Air for the upper chamber of a small swing cylinder, in an artificial knee, has to travel from the cylinder's base up through the moving piston and into its hollow rod. Design the fixed pipe that carries it.

Heights are from the trunnion axis, with the knee straight. The base has a 3.05 mm seat from 12.2 to 16, over a 2 mm passage. The piston has a 3.2 mm hole, then an O-ring of 2.8 mm bore and 1.9 mm cord in a 6.2 mm gland from 72.4 to 75. Above it the rod is bored 4.5 mm, up to a magnet whose lower end is at 118.5. Piston, ring, rod and magnet all move down 39.3 mm as the knee bends.

The ring must seal at both ends of travel, at up to 6 bar, and is pushed over the pipe's tip at assembly. The needle valve's port is 1.6 mm, and the pipe must not throttle more than that. We build 400 cylinders a year.

The ring and the magnet fix the top. Straight, the ring reaches 75; at the bottom of the stroke, the magnet comes down to 79.2. I end the pipe at 77, which leaves 2.2 mm under the magnet.

The ring, pushed over the tip at assembly, would be cut by a square edge. So the last 1.1 mm tapers at 15° to 2.4 mm, and a 1 mm radius blends the taper into the side. Full diameter lasts to about 75.8, just above the ring.

A taper alone could still nick the ring. The ring's bore is 2.8 mm when free, but its outside is then 6.6 mm, and the 6.2 mm gland closes the bore to 6.2 - 2 × 1.9 = 2.4 mm or a little less. A sharp outer edge at the tip would therefore meet the rubber, so I round it to 0.15 mm. That leaves a flat rim 0.09 mm wide round the pipe's bore.

Outside it is 3 mm, to suit the seat and to squeeze the cord from 1.9 to 1.6. The 2 mm bore has 3.1 mm² against 2.0 in the needle's port, so the needle stays in control.

Stainless 304 capillary tube is sold in this size, smooth and rustproof. It is cut to 64.8 mm, only the tip is turned, and the foot is bonded into its seat.

CAD program (build123d, mm):

```python
"""Standpipe."""

import math
from collections import namedtuple
from build123d import *

Bore = namedtuple("Bore", "at along d depth tap ream flat sink", defaults=(None, False, False, 0))  # tap: size, pitch, depth
UP = (0, 0, 1)
DOWN = (0, 0, -1)
REAM_STOCK, REAM_RUNOUT, POINT = 0.2, 0.6, 140  # drills are 140 degree carbide


def flare(length, degrees):
    """What a cone gains in diameter over that length."""
    return 2 * length * math.tan(math.radians(degrees))


def pilot(socket):
    """The drilled hole that a hexagon socket is broached in, with room for its chips."""
    return Bore((0, 0, socket.start), DOWN, round(socket.flats) + (0.05 if socket.flats < 6 else 0.1), socket.start - socket.end + 0.3)


PIPE_D, PIPE_BORE, PIPE_FOOT, PIPE_TOP = 3, 2, 12.2, 77
PIPE_LEAD = (1.1, 15)
LEAD_ROUND = 1
TIP_ROUND = 0.15  # the gland closes the O-ring's bore to 2.4 or less, so the rubber lands on this edge
STANDPIPE = [(PIPE_BORE, PIPE_FOOT), (PIPE_D, PIPE_FOOT), (PIPE_D, PIPE_TOP - PIPE_LEAD[0], LEAD_ROUND), (PIPE_D - flare(*PIPE_LEAD), PIPE_TOP, TIP_ROUND), (PIPE_BORE, PIPE_TOP)]


def contour(points):
    """The steps (start, end, signed radius) round an outline; a fourth number bows the edge that arrives at that point."""
    ends = []
    for before, point, after in zip(points[-1:] + points[:-1], points, points[1:] + points[:1]):
        here, size = Vector(*point[:2]), point[2] if len(point) > 2 else 0
        back, on = (Vector(*before[:2]) - here).normalized(), (Vector(*after[:2]) - here).normalized()
        cut = size / math.tan(math.radians(back.get_angle(on)) / 2) if size > 0 else -size
        ends.append((here + back * cut, here + on * cut, math.copysign(max(size, 0), on.cross(back).Z), point[3] if len(point) > 3 else 0))
    steps = [step for (a, b, radius, _), (c, _, _, bow) in zip(ends, ends[1:] + ends[:1]) for step in ((a, b, radius), (b, c, bow))]
    return [((a.X, a.Y), (b.X, b.Y), radius) for a, b, radius in steps if (b - a).length > 1e-6]


def halved(profile):
    return [(d / 2, *rest) for d, *rest in profile]


def outline(points, plane=Plane.XY):
    with BuildSketch(plane) as sketch:
        with BuildLine():
            for start, end, radius in contour(points):
                RadiusArc(start, end, -radius) if radius else Line(start, end)
        make_face()
    return sketch.sketch


def turned(profile, mode=Mode.ADD):
    revolve(outline(halved(profile), Plane.XZ), Axis.Z, mode=mode)


def bore_profile(bore):
    """A hole as its tools leave it: the drill's point, the reamed or tapped length, the countersink."""
    drill, deep = (bore.d - REAM_STOCK, bore.depth + REAM_RUNOUT) if bore.ream else (bore.d, bore.depth)
    mouth, length = (bore.tap[0], bore.tap[2]) if bore.tap else (bore.d, bore.depth)
    points = [(0, 0), *([(bore.sink, 0), (mouth, (bore.sink - mouth) / 2)] if bore.sink else [(mouth, 0)]), (mouth, length)]
    points += [(drill, length), (drill, deep)] if mouth != drill else []
    return points + [(0, deep + (0 if bore.flat else drill / 2 / math.tan(math.radians(POINT / 2))))]


def drilled(bores):
    for bore in bores:
        frame = Plane(bore.at, z_dir=bore.along)
        revolve(outline(halved(bore_profile(bore)), Plane(bore.at, frame.x_dir, -frame.y_dir)), Axis(bore.at, bore.along), mode=Mode.SUBTRACT)


def hexagon(flats, plane=Plane.XY):
    with BuildSketch(plane) as sketch:
        RegularPolygon(flats / 2, 6, major_radius=False)
    return sketch.sketch


def broached(socket):
    drilled([pilot(socket)])
    extrude(hexagon(socket.flats, Plane.XY.offset(socket.end)), socket.start - socket.end, dir=UP, mode=Mode.SUBTRACT)


profile = STANDPIPE
bores = ()
socket = None

with BuildPart() as piece:
    turned(profile)
    drilled(bores)
    if socket:
        broached(socket)

result = piece.part
```
